Divides a sprinkler's water motor into gear chamber and turbine chamber. Positions are z from the motor's end face, downstream, and x, y from its axis.

- Rim: rests on a ledge at z 32, under another at 34.1, inside radius 23.2. A 3 mm key passes at +y.
- Gear shafts: 2 mm pins at x ±6.0, y 10.35, ending at z 33; this part must hold them. Gears reach z 30.6 (+x) and 26.4 (-x).
- Spindle: 2.6 mm collar on the axis, between a pinion at z 31.6 and the turbine at 34.6.
- Turbine: radius 10; must run either way. Chamber roof z 41, wall radius 22.1.
- Rocker: 2 mm pivot pins, half round (cut away from their axis toward the plate), 10.7 mm over their ends, axis at y -16.3, z 30.8. Tilts 8° each way; its 8 mm flaps, at x ±5.4, shut one inlet each.
- Bypass disc: 10.6 mm, spigot 8.4 mm, at y 16, seats at z 34.
- Up to 0.5 bar across it; 200,000 a year.

Half a bar on a 46 mm disc is 83 N, so the plate is 2 mm thick and borne all round its rim. It is moulded in ABS, which shrinks little and keeps the shaft seats in position.

Two 6.2 mm ports have raised seats, with a bridge between them on which the rocker rolls. Its pins click into two springy forks with lips 1.7 mm apart, so no separate pivot is needed.

On the turbine side, walls lead each port's water along its own side of the wheel, which gives the two directions. Outer walls follow the rim for 45° with 0.6 mm of clearance and keep the jet in the blades.

The shafts enter through funnels into blind seats of 1.97 mm. This tight fit also holds the plate down until the motor is closed. The spindle's hole is 2.72 mm in a short boss. The mould opens along the axis, with one small slide for the forks' lips.

CAD program (CadQuery, mm):

```python
"""Port plate."""

import cadquery as cq
from math import cos, radians, sin, tan

DRAFT = tan(radians(0.6))
MOTOR_R = 24.5
MOTOR_WALL = 2.4
PLATE_Z = 32
PLATE_T = 2
PLATE_R = 23
ROOF_Z = 41
MODULE = 0.6
PINION = 10
WHEEL = 30
GEARS = 5
GEAR_Z = 7.5
GEAR_L = 6.4
OUTPUT_L = 10.3
OUTPUT_T = 4.2
PIN_D = 2
SHAFT_SEAT = 1.97
SHAFT_Z = 3
SHAFT_L = 30
GEAR_ZS = [GEAR_Z] + [GEAR_Z + OUTPUT_L - OUTPUT_T * (1 - k % 2) + GEAR_L * (k // 2) for k in range(GEARS - 1)]  # stacked on the two shafts in turn
CENTRES = MODULE * (PINION + WHEEL) / 2 - 0.05  # the teeth push the gears apart by the play of their bores
SHAFTS = [(side * CENTRES * sin(radians(30)), CENTRES * cos(radians(30))) for side in (1, -1)]
SPINDLE_Z = 28.6
COLLAR_AT = 3
SPINDLE_D = 2.6
TURBINE_Z = 34.6
TURBINE_R = 10
SHROUD_R = 10.6
SHROUD_ARC = 45
BYPASS_Y = 16
BYPASS_D = 9
VALVE_Y = -16.3
PORT_X = 5.4
PORT_D = 6.2
ROCKER_Z = 30.8
ROCKER_PINS = 10.7


def polar(r, angle):
    return r * cos(radians(angle)), r * sin(radians(angle))


def turned(*outline):
    """A solid of revolution about z from (r, z) corners."""
    return cq.Workplane("XZ").polyline(outline).close().revolve(360, (0, 0, 0), (0, 1, 0))


def post(d, z0, z1, slope=-DRAFT):
    """A round post or hole, d across at z0, drafted toward z1."""
    return turned((0, z0), (d / 2, z0), (d / 2 + slope * abs(z1 - z0), z1), (0, z1))


def fork(y):
    """Two springy arms with lips."""
    gap, lip = PIN_D / 2 + 0.08, ROCKER_Z - PIN_D / 2 - 0.3
    arm = [(gap - 0.28, PLATE_Z), (gap - 0.25, ROCKER_Z), (gap, ROCKER_Z), (gap, lip + 0.6), (gap - 0.22, lip), (gap + 0.3, lip - 1), (gap + 0.9, lip - 1),
           (gap + 1, PLATE_Z)]
    return (
        cq.Workplane("XZ", origin=(0, y, 0))
        .polyline(arm).close()
        .polyline([(-x, z) for x, z in arm]).close()
        .extrude(0.55, both=True)
    )


top, inner, blind = PLATE_Z + PLATE_T, MOTOR_R - MOTOR_WALL, SHAFT_Z + SHAFT_L + 0.2
ports = [(x, VALVE_Y) for x in (-PORT_X, PORT_X)]

plate = post(2 * PLATE_R, PLATE_Z, top, 0)
plate = plate.union(post(5, SPINDLE_Z + COLLAR_AT + 0.2, TURBINE_Z - 0.2, 0))

# the seats, and the bridge on which the rocker rolls
under = cq.Workplane("XY", origin=(0, 0, PLATE_Z))
seats = under.pushPoints(ports).circle(PORT_D / 2 + 1).extrude(ROCKER_Z - PLATE_Z)
bridge = under.center(0, VALVE_Y).rect(PORT_X, PORT_D - 1).extrude(ROCKER_Z - PLATE_Z)
plate = plate.union(seats.union(bridge))

for side in (-1, 1):  # the rocker's pins click into two forks
    plate = plate.union(fork(VALVE_Y - side * (ROCKER_PINS / 2 - 0.55)))

for (x, y), z in zip(SHAFTS, GEAR_ZS[::-1]):  # funnels lead the shafts into tight blind holes, which hold the plate down until the cap is on
    end = z + GEAR_L + 0.2
    funnel = turned((0, end), (1.55, end), (1.15, end + 0.4), (SHAFT_SEAT / 2, PLATE_Z - 0.5), (SHAFT_SEAT / 2, blind), (0, blind))
    plate = plate.union(post(4.5, PLATE_Z, end).translate((x, y, 0))).cut(funnel.translate((x, y, 0)))

# the guide walls aim each port's jet along its own side of the turbine
guide_walls = (
    cq.Sketch()
    .circle(TURBINE_R + 2.4)
    .circle(TURBINE_R + 0.9, mode="s")
    .push([(0, -15)]).rect(14, 30, mode="i").reset()
    .push([(0, -TURBINE_R - 1.5 - 6)]).rect(1.5, 12).reset()
    .circle(inner - 0.1, mode="i")
    .clean()
)

# the outer walls follow the rim and keep the jet in the blades
outer_wall = (
    cq.Sketch()
    .circle(SHROUD_R + 1.5)
    .circle(SHROUD_R, mode="s")
    .polygon([(0, 0), polar(2 * SHROUD_R + 3, 0), polar(2 * SHROUD_R + 3, SHROUD_ARC), (0, 0)], mode="i")
    .push([(SHROUD_R + 0.75, -PLATE_R / 2)]).rect(1.5, PLATE_R).reset()
    .circle(inner - 0.1, mode="i")
    .clean()
)

above = cq.Workplane("XY", origin=(0, 0, top))
guide = above.placeSketch(guide_walls).extrude(ROOF_Z - 0.2 - top, taper=0.6)
shroud = above.placeSketch(outer_wall).extrude(ROOF_Z - 0.2 - top, taper=0.6)
plate = plate.union(guide).union(shroud).union(shroud.mirror("YZ"))
plate = plate.cut(turned((inner - 1.4, ROOF_Z), (inner, ROOF_Z), (inner, top), (inner - 0.15, top), (inner - 0.6, ROOF_Z - 0.8)))  # the walls follow the cap

for x, y in ports:
    plate = plate.cut(post(PORT_D, ROCKER_Z, top, DRAFT).translate((x, y, 0)))

plate = plate.cut(under.center(0, BYPASS_Y).circle(BYPASS_D / 2).extrude(PLATE_T + 1))
plate = plate.cut(under.center(0, PLATE_R).rect(3.4, 2).extrude(PLATE_T + 1))  # the cap's key passes here
plate = plate.cut(post(SPINDLE_D + 0.12, SPINDLE_Z, TURBINE_Z, 0))

# a flat for the gate
plate = plate.cut(
    cq.Workplane("XY", origin=(PLATE_R - 0.5, 0, PLATE_Z - 1))
    .box(5, 2 * PLATE_R, PLATE_T + 2, centered=(False, True, False))
)

result = plate
```
